A low rectangular frame on a machine's steel deck locates equipment docked there. This part is one of its two long members.

- The finished frame measures 220 × 570 mm outside; this member makes a 570 mm side.
- The two short members are 30 mm square with 2 mm walls. Their ends are cut at 45° and are welded to this part.
- The deck has an M6 thread under the middle of each long member, 95 mm from the frame's centre. Those two threads are all that holds the frame down.
- Nothing may stand above the frame's top, 30 mm over the deck.
- Loads are knocks from shoes and equipment.
- The frame is painted after welding and comes off for cleaning.

400 a year are needed.

The short members settle the section: 30 × 30 × 2 mm square tube in S235, sawn at 45° so that the corners close without caps. The long face measures 570 mm and the inner one 510.

What remains is the fixing. A screw through both walls would squeeze the tube flat as it is tightened, and its head would stand above the frame. So the upper wall gets a 12 mm hole that lets the M6 head through, and the lower wall a 6.6 mm hole. The head then clamps only the lower wall, 2 mm of steel lying flat on the deck, and stays hidden inside. The tube isn't crushed, and the key goes in from above. Sawing and one drilled position are all the work there is, so the bar needs no fixture of its own.

The part in CadQuery (millimetres):

```python
"""Dock bar."""

import cadquery as cq

CLEAR = {3: 3.4, 4: 4.5, 5: 5.5, 6: 6.6, 8: 9, 10: 11, 12: 13.5, 16: 17.5}
DOCK_W = 570
DOCK_TUBE = 30
DOCK_WALL = 2
DOCK_ACCESS = 12


def box_section(length, w, h, wall):
    outer = cq.Workplane("XY").box(length, w, h).edges("|X").fillet(2 * wall)
    inner = cq.Workplane("XY").box(length, w - 2 * wall, h - 2 * wall).edges("|X").fillet(wall)
    return outer.cut(inner)


def dock_tube(length):
    """Mitred at both ends; its long side lies at -y."""
    x, y = length / 2, DOCK_TUBE / 2
    mitre = (
        cq.Workplane("XY")
        .polyline([
            (-x - 1, -y - 1),
            (x + 1, -y - 1),
            (x - DOCK_TUBE - 1, y + 1),
            (-x + DOCK_TUBE + 1, y + 1),
        ])
        .close()
        .extrude(DOCK_TUBE, both=True)
    )
    return box_section(length, DOCK_TUBE, DOCK_TUBE, DOCK_WALL).intersect(mitre)


result = (
    dock_tube(DOCK_W)
    .faces(">Z")
    .workplane(origin=(0, 0, DOCK_TUBE / 2))
    # the screw's head passes the upper wall and clamps the lower
    .cboreHole(CLEAR[6], DOCK_ACCESS, DOCK_WALL + 1)
)
```
